A floating brush module in a cleaning robot hangs on two round pegs, each lying in an open saddle. Please design the piece that keeps a peg in its saddle.

Datum is the peg's axis. The peg is 5 mm across and turns through 6° in all, many times a minute on carpet. The saddle is 3.2 mm long along the peg, and its top is 2.7 mm above the axis. Level with that top stand two posts, 4.8 mm across, 8 mm to either side of the axis and cored for 2.2 mm thread-forming screws.

In use the peg rests downward. When the robot is picked up, the module tips on its stop and lifts each peg with about 1.2 N; allow 12 N for a jolt. Fine dust is present, and nobody will oil it. We need 200,000 a year.

The peg only touches this piece when the robot is lifted or jolted, so a plain bar across the saddle is enough. I mould it in acetal, which slides on the peg without oil.

It is 21.4 mm long, 5.4 mm wide and 2 mm thick, with round ends and two 2.5 mm holes 16 mm apart. Flat on the posts, it leaves 2.7 − 2.5 = 0.2 mm over the peg, so the screws can't clamp the joint.

A 12 N jolt in the middle of the 16 mm span gives 12 × 16 / 4 = 48 N mm. Over a section modulus of 5.4 × 2² / 6 = 3.6 mm³ that is 13 MPa, well within acetal's strength. The bar is the same either way round and either way up, so it can't be fitted wrongly.

The model, in CadQuery:

```python
"""Pivot cap. Its origin is the middle of its underside, 2.7 above the peg's axis; x runs along the bar, across the peg."""

import cadquery as cq

SMALL_CLEAR = 2.5

cap = (
    cq.Workplane("XY")
    .slot2D(21.4, 5.4)
    .extrude(2)
    .faces(">Z")
    .workplane(origin=(0, 0, 2))
    .pushPoints([(8, 0), (-8, 0)])
    .hole(SMALL_CLEAR)
)

result = cap
```
